A hand screw with a flat 5.4 mm tip pushes this piston to put oil in a tool chuck under pressure. The stroke must end at exactly 4 mm, however hard the user turns, and the screw can push with 9.3 kN. From the piston's rear face when released, the 7 mm cylinder begins at 2.8 mm and ends in a flat floor at 18.6 mm, 6.6 mm wide over its last 0.6 mm; a 2 mm oil port crosses at 16.2 mm. The piston carries a rubber seal, 3.5 mm in bore and 2.5 mm long, that stretches over at most 5 mm, and behind it a stiff ring of 5 mm bore and 1 mm length. Oil reaches 150 MPa. Output is 2,000 chucks a year with one piston each.

The piston is its own stop. It is 14.6 mm long, so its nose meets the floor after 18.6 − 14.6 = 4 mm, away from the surface that the seal runs on.

The head is 6.97 mm across and 5 mm long. Its 0.03 mm of play lets it slide but gives the seal little gap to creep into. A 4.97 mm step carries the stiff ring, and a 3.5 mm stem carries the seal. The 4.8 mm nose passes through the ring and keeps the seal on. A 0.5 mm fillet at the stem's rear root eases the stress there.

The stem is the weakest section. Even if it took the screw's whole force, it would see 9,300 / 9.6 = 970 MPa. That calls for 100Cr6, turned, hardened to about 60 HRC and ground.

The part in OpenSCAD (millimetres):

```openscad
// Piston.

$fn = 96;

EDGE = 0.3;
CORNER = 0.5;
SCREW_AT = -22;
SCREW_L = 17;
STROKE = 4;
CYLINDER_D = 7;
CYLINDER_FLOOR = 13.6;
PISTON_PLAY = 0.03;
PISTON_L = 5;
STEM_D = 3.5;
PISTON_NOSE_D = 4.8;
SEAL_L = 2.5;
BACKUP_BORE = 5;
BACKUP_T = 1;  // under pressure the ring spreads and shuts the piston's play
PISTON_AT = SCREW_AT + SCREW_L;
PISTON_R = (CYLINDER_D - PISTON_PLAY) / 2;
SEAL_Z = PISTON_L + BACKUP_T;
PISTON_END = CYLINDER_FLOOR - STROKE - PISTON_AT;
STEP_R = (BACKUP_BORE - PISTON_PLAY) / 2;

// The fillet at the foot of the stem.
STEM_FILLET = [
    for (i = [0 : $fn / 4])
        let (a = 270 - i * 360 / $fn)
        [STEM_D / 2 + CORNER + CORNER * cos(a), SEAL_Z + CORNER + CORNER * sin(a)]
];

PISTON = concat(
    [
        [0, 0],
        [PISTON_R - EDGE, 0],
        [PISTON_R, EDGE],
        [PISTON_R, PISTON_L],
        [STEP_R, PISTON_L],
        [STEP_R, SEAL_Z]
    ],
    STEM_FILLET,
    [
        [STEM_D / 2, SEAL_Z + SEAL_L],
        [PISTON_NOSE_D / 2, SEAL_Z + SEAL_L],
        [PISTON_NOSE_D / 2, PISTON_END - EDGE],
        [PISTON_NOSE_D / 2 - EDGE, PISTON_END],
        [0, PISTON_END]
    ]
);

module piston() {
    rotate_extrude()
        polygon(PISTON);
}

piston();
```
